Two of these members tie the posts of a conveyor stand into one rigid frame, and they also set its width.

The posts are 3 mm steel channels with their open sides facing each other. Their webs' inner faces are 348 mm apart. Between its flanges each channel measures 50.6 mm, with 3 mm inside bend radii, and the flanges are 30 mm deep overall. The outsides of the flanges are sliding faces and must stay clean.

A push across the conveyor brings up to 105 N m to each post, shared by the two members. Sockets for nearby nuts limit the member to 35 mm above and below its own centre line. The finished frame is washed, so water must be able to drain out. The yearly need is 4,000.

Stock tube needs only two saw cuts, so I choose 50 × 30 × 2 mm S235, laid flat. Its 50 mm width fits between the flanges with 0.3 mm on each side, and it is welded to them from the inner side, away from the sliding faces.

The 30 mm height is enough. With a section modulus of about 3,000 mm³, one tube taking the whole 105 N m would see 35 MPa.

The length is 344.5 mm. The square ends then seat in the channels' bend radii before they reach the webs, so the tube itself spaces the posts in the welding jig. Each end keeps a 1.75 mm gap to the web, through which the tube vents and drains. Both tubes of a frame must be cut to equal length, or the posts will not stand parallel.

The model, in build123d:

```python
"""Brace."""

from build123d import *

WIDTH = 360                       # over the two outer channels that the posts slide in
SHEET = 3                         # outer channels and posts, bent to an inside radius of one thickness
BRACE_W, BRACE_H, BRACE_R = 50, 30, 3   # precision tube, EN 10305-5
BRACE_WALL = 2
BRACE_GAP = 1.75                  # its square ends seat in the posts' bends, this far from the webs
BRACE_L = WIDTH - 2 * (2 * SHEET + BRACE_GAP)

with BuildPart() as brace:
    with BuildSketch(Plane.YZ):
        RectangleRounded(BRACE_W, BRACE_H, BRACE_R)
        RectangleRounded(BRACE_W - 2 * BRACE_WALL, BRACE_H - 2 * BRACE_WALL, BRACE_R - BRACE_WALL, mode=Mode.SUBTRACT)
    extrude(amount=BRACE_L / 2, both=True)

result = brace.part
```
